- Keeps a small boat's power electronics dry, low in a damp hull. 120 a year.
- Datum: top of the plate it stands on, midway between its four nuts, z up, in mm.
- Plate: M4 nuts at x ±86, y ±18.
- Lid: a 3 mm aluminium sheet, 160 x 68, corners R5, its underside at z 22. M3 screws at x ±25 and ±75, y ±29. It carries all sockets and sheds the heat.
- Circuit board: 140 x 48 x 1.6, hangs 5 under the lid with its parts facing down; leave 12 below it.
- Seal: flat silicone 2 thick, to be squeezed to 1.6.
- Another box of the same length stands 70 behind, centre to centre.
- The lid is opened only on the bench. Shocks of 5 g.

Posts, lugs and a stepped rim in one thin tray suit nylon powder printing at 120 a year. Printed PA12 is porous, so paint seals it.

The body follows the lid at 160 x 68 mm, which leaves 2 mm to the box behind. Walls are 2.5 mm and the floor 2. Under the board that gives 13.4 mm for its parts.

The seal needs a wider land than the wall, so the top 3 mm thickens to 5. Outside it runs a lip 1.2 mm wide and 1.6 high. The lid comes down on this lip, so the silicone is squeezed by 20 % however hard the screws are turned.

Eight posts, 8 mm across, take M3 heat-set inserts in blind holes 7 mm deep. The middle ones stand 1 mm clear of the board's edge. Four lugs, 4 mm thick, lie outside the walls, so the fixing screws never pierce the dry space.

CAD program (CadQuery, mm):

```python
"""Power box."""

import math
import cadquery as cq

SIDES = (1, -1)  # the two signs of mirrored places, along x or y
CLEAR = {3: 3.4, 4: 4.5, 5: 5.5, 6: 6.6}  # clearance holes
BOX_W = 160
BOX_L = 68
BOX_H = 20.4
BOX_WALL = 2.5
BOX_FLOOR = 2
BOX_R = 5
BOX_RIM_W = 5
BOX_RIM_H = 3
BOX_LIP_W = 1.2
BOX_POST_D = 8
BOX_SEAL_FIT = 1.6
BOX_POSTS = [(k * (BOX_W / 2 - BOX_R) / 3, s * (BOX_L / 2 - BOX_R)) for k in (-3, -1, 1, 3) for s in SIDES]
BOX_LUGS, LUG_T = [(sx * 86, sy * 18) for sx in SIDES for sy in SIDES], 4


def rounded_block(width, length, radius, height):
    """A block on the XY plane with rounded upright edges."""
    return cq.Workplane("XY").rect(width, length).extrude(height).edges("|Z").fillet(radius)


def box_wall(outside, inside, height, posts=True):
    """The band between two insets of a box's outline, with the posts of the lid's screws."""
    outline = rounded_block(BOX_W - 2 * outside, BOX_L - 2 * outside, BOX_R - outside, height)
    wall = outline.cut(
        rounded_block(BOX_W - 2 * inside, BOX_L - 2 * inside, max(BOX_R - inside, 1), height)
    )
    if posts:
        columns = cq.Workplane("XY").pushPoints(BOX_POSTS).circle(BOX_POST_D / 2).extrude(height)
        wall = wall.union(columns).intersect(outline)
    return wall


lugs = (
    cq.Workplane("XY")
    .pushPoints([(math.copysign(abs(x) - 3, x), y) for x, y in BOX_LUGS])
    .slot2D(6 + 11, 11)
    .extrude(LUG_T)
    .cut(cq.Workplane("XY").rect(BOX_W - BOX_WALL, BOX_L).extrude(LUG_T))
    .cut(cq.Workplane("XY").pushPoints(BOX_LUGS).circle(CLEAR[4] / 2).extrude(LUG_T))
)

# heat-set inserts
inserts = cq.Workplane("XY", origin=(0, 0, BOX_H)).pushPoints(BOX_POSTS).circle(4 / 2).extrude(-7)

box = (
    rounded_block(BOX_W, BOX_L, BOX_R, BOX_FLOOR)
    .union(box_wall(0, BOX_WALL, BOX_H))
    # the gasket's land
    .union(box_wall(0, BOX_RIM_W, BOX_RIM_H).translate((0, 0, BOX_H - BOX_RIM_H)))
    # the lid comes down on this lip all round
    .union(box_wall(0, BOX_LIP_W, BOX_SEAL_FIT, posts=False).translate((0, 0, BOX_H)))
    .union(lugs)
    .cut(inserts)
)

result = box
```
